A blower sends filtered nitrogen back to a printer's oven through an air heater. Something at the heater's inlet has to limit this flow, or too much cooled gas would reach the oven.

- Let about 20 L/min through. The blower's outlet has a relief valve that opens at 5 mbar, and the oven is practically at room pressure.
- A second blower circulates the oven's own hot gas. It feeds 300 L/min into the heater's side, between this part and the oven, at up to 3 mbar.
- The gas arrives at about 55 °C. The heater itself reaches 200 °C.
- The part is clamped between the heater's flange and a silicone gland, both 62 × 40 mm with rounded ends. Two M4 screws, 48 mm apart and centred on the pipe, pass through the joint.
- The heater's bore is 27 mm, the gland's 24 mm.
- The pipe's end floats in the gland, and needs room to grow toward the heater.
- Yearly quantity: 1,500.

A fixed hole is the cheapest way to set this flow: nothing moves, and nothing needs adjusting. The part is a flat plate of 1 mm stainless steel 304, laser-cut and passivated.

**Hole:** 5 mm. At 5 mbar, nitrogen of 55 °C reaches √(2 × 500 / 1.04) = 31 m/s. Through 19.6 mm², with a flow factor of 0.6, that makes 22 L/min. That is close to the 20 L/min wanted, with the outlet at the 5 mbar where the relief valve lets surplus nitrogen out, and the circulating blower at rest. By the same sum a 4 mm hole would pass 14 L/min, and a 6 mm hole 32.

With the circulating blower running, part of its 3 mbar stands behind the plate; how much depends on the heater's resistance. At worst only 2 mbar are left to drive the gas, and the 5 mm hole passes 22 × √(2/5) = 14 L/min, 30% too little. So before the plates are ordered, measure how far the pressure at the heater's inlet stands above the oven's while that blower runs. Up to 1 mbar, 5 mm is right; at 2 mbar the hole must be 5.5 mm, and at 3 mbar 6 mm. Each then passes about 20 L/min.

**Outline:** 62 × 40 mm, like the two faces that clamp it, with 4.5 mm holes for the M4 screws. It covers the bore on both sides, so all the gas must take the small hole.

**Thickness:** the gas pushes with only 0.0005 N/mm² × 452 mm² = 0.2 N over the gland's opening. A plate of 1 mm stays flat under that, and takes little length from the joint where the pipe has to float.

CAD program (build123d, mm):

```python
"""Orifice plate."""

from build123d import *

FLANGE_PITCH = 48
ORIFICE_D, ORIFICE_T = 5, 1
X, Y, Z = Vector(1, 0, 0), Vector(0, 1, 0), Vector(0, 0, 1)
CUT = Mode.SUBTRACT
ALL = (-1200, 1200)  # right through


def about(middle, width):
    return middle - width / 2, middle + width / 2


def outline(points):
    """A polygon; a third number rounds that corner."""
    with BuildSketch(mode=Mode.PRIVATE) as sketch:
        Polygon(*[p[:2] for p in points], align=None)
        for u, v, radius in (p for p in points if len(p) == 3):
            fillet(sketch.vertices().sort_by_distance((u, v, 0))[0], radius)
    return sketch.sketch


def oblong(across, up, radius=0):
    points = [(across[0], up[0]), (across[1], up[0]), (across[1], up[1]), (across[0], up[1])]
    return outline([(*p, radius) for p in points] if radius else points)


def disc(at, diameter):
    with BuildSketch(mode=Mode.PRIVATE) as sketch:
        with Locations(at):
            Circle(diameter / 2)
    return sketch.sketch


def prism(axis, sketch, span, mode=Mode.ADD):
    """Extrudes a sketch over a span of x (drawn in y, z), of y (in x, z) or of z (in x, y)."""
    plane, way = {"x": (Plane.YZ, X), "y": (Plane.XZ, Y), "z": (Plane.XY, Z)}[axis]
    extrude(Pos(way * min(span)) * (plane * sketch), max(span) - min(span), dir=way, mode=mode)


def rod(axis, at, diameter, span, mode=Mode.ADD):
    prism(axis, disc(at, diameter), span, mode)


def bore(axis, at, diameter, span=ALL):
    rod(axis, at, diameter, span, CUT)


CLEARANCE = {2: 2.4, 3: 3.4, 4: 4.5}


def oval_flange():
    return oblong(about(0, FLANGE_PITCH + 14), about(0, 40), 19)


thickness = ORIFICE_T
hole = ORIFICE_D

with BuildPart() as plate:
    prism("z", oval_flange(), (0, thickness))
    bore("z", (0, 0), hole)
    for x in about(0, FLANGE_PITCH):
        bore("z", (x, 0), CLEARANCE[4])

result = plate.part
```
